Floor tub of a docking station that a 5 kg cleaning robot reverses into. Datum: room floor under the parked robot's centre; y to the back, z up, mm.
- Tyres, 70 across and 20 wide, at x ±117.5, y 0, must stand on the room floor. The robot comes from −y, up to 12 off centre.
- Deck: underside z 116.8; bosses end at z 108 at (±169.5, 71) and (±166, 172), screwed from below. Its front band, 366 wide, fills z 116 to 120 from y −71 to −55.2.
- Shell above: 366 wide, back at y 197, foot at z 120.
- Curved bay wall: radii 172.5 and 175.7, foot at z 3.
- Drying duct, open below and glued on z 3, close behind the bay wall: x −77 to 106, back at y 192.2, wall 1.6.
- Sliding wash tray: 246 wide at y 90, on z 3.
- Blower feet: z 12, at (152, 186) and (110, 144).
- Cord grip, rear: x −135, z 24; 11.1 hole, flats 10 apart, wall 3.2.
- Glued feet, 10 × 1.5: (±150, −45), (±150, 150).
- 90 N from above; splashes.
- 60,000 a year.

The tyres must reach the room's floor, so the 2.5 mm floor is cut through in two slots. Each is 24 mm wide and leaves the tyre 0.5 mm outside and 3.5 mm inside. The outer rail flares by 14 mm toward the front, which covers an approach 12 mm off centre. Across each slot's mouth a lip stays, only 1.5 mm above the ground, to tie the floor together.

I mould it in ABS as one open tub with walls of 3.2 mm and 0.6° of draft. The front mouth and the cord hole need side cores. Four towers rise to z 108 and are hollow from below, so the screws reach the deck with their heads out of sight. Ribs on the side walls help to carry the deck. Low lugs on the floor place the bay wall and the drying duct, and two short ribs guide the tray. The feet sit in shallow recesses.

CAD program (CadQuery, mm):

```python
"""Station base."""

import math
import cadquery as cq

DRAFT, RIB_DRAFT = 1, 0.6
THIN = 2
PANEL = 3.2
BIG = dict(boss=6, pilot=2.3, depth=8.6, hole=3.2)  # thread-forming screws and their bosses
SIDES = 1, -1  # the robot's left (+x) and right
PLATE_TOP = 3  # top of the station's floor plate; the wheels stand on the room's floor in its slots
TRACK = 235
WHEEL_WIDE = 20
MOP_X = 60
MOP_Y = 90
WIDE, FRONT, BACK, CORNER = 366, -71, 197, 24
BASE_TOP, BAND_Z, CUT_BACK, TOE = 120, 116, 26, 3
BAY_R = 172.5
BASE_TOWERS, BASE_TOWER_TOP = [(s * x, y) for x, y in ((169.5, 71), (166, 172)) for s in SIDES], 108
FEET = [(s * 150, y) for y in (-45, 150) for s in SIDES]
DRYER_AT = (131, 165, 12)
DRYER_SCREWS = [(-21, 21), (21, -21)]
CORD_AT = (-135, 24)
TRAY_R = 63


def slope(angle):
    return math.tan(math.radians(angle))


def at(z):
    return cq.Workplane("XY", origin=(0, 0, z))


BAND_END = FRONT + 16  # where the side walls take over from the deck's front band
DRYER = cq.Plane(origin=DRYER_AT, xDir=(0, -1, 0), normal=(0, 0, 1))  # it blows along -x


def bay_mouth():
    """What is cut back from the side walls, between the toes and the band."""
    y = FRONT + CUT_BACK
    return (
        cq.Workplane("YZ")
        .polyline([(-130, 3.6), (FRONT - TOE, 4.6), (y - 0.1, 11), (y, BAND_Z - 1.5), (BAND_END, BAND_Z), (BAND_END, 150), (-130, 150)])
        .close()
        .extrude(215, both=True)
        .edges(cq.selectors.NearestToPointSelector((0, y - 0.1, 11)))
        .fillet(19)
        .edges(cq.selectors.NearestToPointSelector((0, y, BAND_Z - 1.5)))
        .fillet(8.5)
    )


def cord_hole():
    plane = cq.Workplane("XZ", origin=(CORD_AT[0], 240, CORD_AT[1]))
    length = 240 - (BACK - 5.2)
    return plane.circle(11.1 / 2).extrude(length).intersect(plane.rect(18, 10).extrude(length))


half, toe, lean = WIDE / 2, FRONT - TOE, BASE_TOP * slope(RIB_DRAFT)


def plan(d, front):
    """The station's outline at its top, d inside the walls, with round back corners."""
    r = CORNER - d
    return (
        at(BASE_TOP)
        .moveTo(-half + d, front)
        .lineTo(half - d, front)
        .lineTo(half - d, BACK - CORNER)
        .tangentArcPoint((-r, r))
        .lineTo(-half + CORNER, BACK - d)
        .tangentArcPoint((-r, -r))
        .close()
    )


ribs = (
    at(2)
    .pushPoints([(s * (half - 1.45), y) for y in (FRONT + CUT_BACK + 2, 0) for s in SIDES])
    .rect(8.9, THIN + 1)
    .extrude(BASE_TOP - PANEL - 2, taper=0.5)
)  # carry the deck
cavity = plan(PANEL, -100).extrude(PLATE_TOP - BASE_TOP, taper=RIB_DRAFT).cut(ribs)
base = plan(0, toe - lean).extrude(0.5 - BASE_TOP, taper=RIB_DRAFT).cut(cavity)

lip = (
    cq.Workplane("YZ")
    .polyline([(toe - 2, 1.2), (toe + 10, PLATE_TOP), (toe + 10, 5), (toe - 2, 5)])
    .close()
    .extrude(half - 5, both=True)
)  # the lip that the wheels climb
base = base.cut(lip)

base = (
    base
    .union(at(2).pushPoints(BASE_TOWERS).circle(13 / 2).extrude(BASE_TOWER_TOP - 2, taper=RIB_DRAFT))
    .cut(at(0).pushPoints(BASE_TOWERS).circle(9.2 / 2).extrude(BASE_TOWER_TOP - THIN, taper=RIB_DRAFT))
    .cut(at(100).pushPoints(BASE_TOWERS).circle(BIG["hole"] / 2).extrude(10))
    .cut(at(0).pushPoints(FEET).circle(10.4 / 2).extrude(1.5))
)

# Each wheel rolls over the thin lip into a slot, whose flared rail catches it 14 off centre
inner, rail, flare = (TRACK - WHEEL_WIDE) / 2 - 3.5, (TRACK + WHEEL_WIDE) / 2 + 0.5, 14
rails = (
    at(2)
    .polyline([(rail + flare - 1, toe + 12), (rail + flare + 2, toe + 12), (rail + 2, -24), (rail + 2, 15), (rail - 1, 15), (rail - 1, -24)])
    .close()
    .extrude(PLATE_TOP + 3, taper=DRAFT)
)
slot = (
    at(10)
    .polyline([(inner, toe + 10), (rail + flare + 0.7, toe + 10), (rail, -24), (rail, 16), (inner, 16)])
    .close()
    .offset2D(10 * slope(DRAFT), "intersection")
    .extrude(-10, taper=DRAFT)
)
entry = (
    at(1.5)
    .polyline([(inner - 0.1, toe - 2), (rail + flare + 0.9, toe - 2), (rail + flare + 0.9, toe + 10.5), (inner - 0.1, toe + 10.5)])
    .close()
    .extrude(3.5)
)
base = base.union(rails).union(rails.mirror("YZ"))
for tool in (slot, entry):
    base = base.cut(tool).cut(tool.mirror("YZ"))

# lugs that place the bay wall and the drying duct
for radius, start, sweep in ((BAY_R + PANEL + 0.3, 22, 136), (BAY_R + PANEL + 2, 66, 44), (BAY_R - 2.1, 22, 136)):
    base = base.union(at(2).polarArray(radius + 0.9, start, sweep, 2).rect(1.8, 8).extrude(6, taper=DRAFT))

# the tray slides in between these
base = base.union(
    at(2)
    .pushPoints([(s * (MOP_X + TRAY_R + 1), MOP_Y - 7) for s in SIDES])
    .rect(1.8, 34)
    .extrude(6, taper=RIB_DRAFT)
)

# screw bosses with their pilot holes
boss_high = DRYER_AT[2] - 2
base = base.union(
    cq.Workplane(DRYER)
    .workplane(offset=-boss_high)
    .pushPoints(DRYER_SCREWS)
    .circle(BIG["boss"] / 2 + boss_high * slope(RIB_DRAFT))
    .extrude(boss_high, taper=RIB_DRAFT)
).cut(
    cq.Workplane(DRYER)
    .pushPoints(DRYER_SCREWS)
    .circle(BIG["pilot"] / 2)
    .extrude(-BIG["depth"], taper=RIB_DRAFT)
)

result = base.cut(bay_mouth()).cut(cord_hole())
```
